Inside a small robot, a hollow mast must stand above a steel head plate crowded with equipment. Design its support. Measure from the mast's axis (x forward, y left) and the head plate's top.

1. The head plate has M4 threads at x −2.5 and 45.5, y ±42.
2. The mast has an M10 × 1 end, 13 mm long, below a 13 mm shoulder. The shoulder sits at z 44; a nut and a bush go on below.
3. Two 8 mm standoffs with M3 studs, at x 37.5, y ±17, hold a cover whose underside is at z 52.
4. A stop button with an M12 × 0.75 body reaches down to z 40 at x 44.5, y 0.
5. An encoder head takes M2.5 screws at x ±6.5, y −17.5.
6. Below, a blower motor reaches y −28 and z 28. A terminal strip at the rear reaches forward to x −11.3 and out to y 28.5. A cord clamp's screws, at x 10.5, y 6.5 and 21.5, need a driver from above.
7. A motor stands ahead from x 61.8.
8. The lead may pull the mast with 100 N, 92 mm up.
9. 500 a year.

Everything on top sits at one height over equipment that can't move, which calls for a table with open ends. One strip of 3 mm galvanised sheet, laser cut and bent four times, makes top, walls and feet.

The walls' inner faces stand at y ±29, so the blower motor clears by 1 mm and the terminal strip by 0.5 mm. The strip is 68 mm deep, enough for mast and button in one line, and ends 6 mm short of the motor ahead.

A sideways pull of 100 N acts 48 mm above the top and bends it with 4.8 N m, half to each side. Across the mast and button holes 45.8 mm of width remains, so the mean stress is about 35 MPa, which leaves room for the peak beside the mast.

Standoffs, encoder head and button screw straight into threads in the sheet; a nut under the button would be out of reach. The mast passes a 10.2 mm hole. Two 5 mm holes let a driver down to the cord clamp.

The part in FreeCAD (millimetres):

```python
"""Mast bridge. A driver reaches the cord clamp through two holes in its top.

Drawn in the robot's place: the mast's axis stands at x 2.5, y 0, and the head plate's top at z 197.
"""

import FreeCAD as App
import Part
from FreeCAD import Vector


def other_side(half):
    return [(x, -y, *rest) for x, y, *rest in reversed(half)]


def both_sides(half):
    return [*half, *other_side(half)]


PANEL_T = 2
TOP_Z = 251
TONGUE_SCREWS, BUTTON_X, BUTTON_D = both_sides([(40, 17)]), 47, 12
COLUMN_Z = (29, 192)
HEAD_T = 5
HEAD_Z = COLUMN_Z[1] + HEAD_T
CORD_CLAMP_AT = (13, 14)
CORD_CLAMP_SCREWS = [(CORD_CLAMP_AT[0], CORD_CLAMP_AT[1] + side * 7.5) for side in (-1, 1)]
MAST_X = 2.5
MAST_D = 10
READER_SCREWS = [(MAST_X + side * 6.5, -17.5) for side in (-1, 1)]
BRIDGE_X, BRIDGE_HALF, BRIDGE_FOOT, BRIDGE_T, BRIDGE_R = (-10, 58), 32, 16, 3, 3
TONGUE_POST_L, DRIVER_HOLE_D = 8, 5
BRIDGE_Z = TOP_Z - PANEL_T - TONGUE_POST_L
BRIDGE_SCREWS = both_sides([(48, 42), (0, 42)])
FAR = 400


def both_sides_y(half):
    return [*half, *[(-y, *rest) for y, *rest in reversed(half)]]


def bridge_line(depth=0):
    """The corners (y, z) of the mast bridge's upper face, moved into the sheet by depth."""
    foot_z = HEAD_Z + BRIDGE_T - depth
    return both_sides_y([(BRIDGE_HALF + BRIDGE_FOOT, foot_z), (BRIDGE_HALF - depth, foot_z), (BRIDGE_HALF - depth, BRIDGE_Z - depth)])


def edges_along_x(shape, corners):
    """The edges that run along x through corners (y, z)."""
    return [
        e for e in shape.Edges
        if any(abs(e.CenterOfMass.y - y) < 0.01 and abs(e.CenterOfMass.z - z) < 0.01 for y, z in corners)
    ]


upper, lower = bridge_line(), bridge_line(BRIDGE_T)
points = [Vector(BRIDGE_X[0], y, z) for y, z in upper + lower[::-1]]
section = Part.Face(Part.makePolygon(points + points[:1]))
bridge = section.extrude(Vector(BRIDGE_X[1] - BRIDGE_X[0], 0, 0))

# Each bend has its inner radius on one face of the sheet and its outer radius on the other
inner_bends = [upper[1], lower[2], lower[3], upper[4]]
outer_bends = [lower[1], upper[2], upper[3], lower[4]]
bridge = bridge.makeFillet(BRIDGE_R, edges_along_x(bridge, inner_bends))
bridge = bridge.makeFillet(BRIDGE_R + BRIDGE_T, edges_along_x(bridge, outer_bends))

holes = []
for places, d in (([(MAST_X, 0)], MAST_D + 0.2), ([(BUTTON_X, 0)], BUTTON_D), (TONGUE_SCREWS, 3), (READER_SCREWS, 2.5), (BRIDGE_SCREWS, 4.5), (CORD_CLAMP_SCREWS, DRIVER_HOLE_D)):
    for x, y in places:
        holes.append(Part.makeCylinder(d / 2, FAR, Vector(x, y, 0)))

result = bridge.cut(holes)
Part.show(result)
```
